- End plate of a platform member on a farm carrier. A hollow toolbar, 80 mm high with a 3 mm wall, bolts to it and must come off again.
- Datum: the plate's centre.
- Behind: a member is welded on centrally, either a 42.4 mm round tube with two gussets whose outer faces are 25 mm to each side, or a 30 mm wide, 60 mm high box tube.
- In front: the bar's wall, then a loose 10 mm plate inside the bar. That plate has M10 threads at 41 mm to each side and 18 mm up and down, and a plain hole in the middle.
- Tools put 260 N m of pitching moment into each joint.
- Mud and vibration. 160 a year.

The joint clamps only the bar's near wall, so the hollow bar isn't crushed. Four 11 mm holes pass M10 screws from behind into the loose plate's threads; 41 mm out, their 16 mm heads clear the gussets by 8 mm. The middle screw comes from the bar's side. Behind it lies a closed tube where no nut could be held, so that hole is tapped M10 in the plate itself.

Over rows 36 mm apart, 260 N m gives 3.6 kN a screw. Beside the narrower member this acts on a 26 mm lever and bends a strip 38 mm wide: 10 mm plate works at about 150 MPa, within S235. The outline is 116 x 76 mm with 10 mm corners. It is laser-cut, drilled and tapped.

The part in OpenSCAD (millimetres):

```openscad
// Toolbar plate.

$fn = 96;

END_PLATE = [116, 76, 10];
MOUNT_BOLTS = [82, 36];

eps = 0.01;

width = END_PLATE[0];
height = END_PLATE[1];
thickness = END_PLATE[2];

// A flat piece about z = 0, with round holes [diameter, places].
module plate(thickness, holes) {
    difference() {
        linear_extrude(thickness, center = true)
            children();
        for (hole = holes, place = hole[1])
            translate(place)
                cylinder(d = hole[0], h = thickness + 2 * eps, center = true);
    }
}

module rounded(width, height, radius) {
    offset(r = radius)
        square([width - 2 * radius, height - 2 * radius], center = true);
}

function grid(size) =
    [for (u = [1, -1], v = [1, -1]) [u * size[0] / 2, v * size[1] / 2]];

plate(thickness, [[10, [[0, 0]]], [11, grid(MOUNT_BOLTS)]])
    rounded(width, height, 10);
```
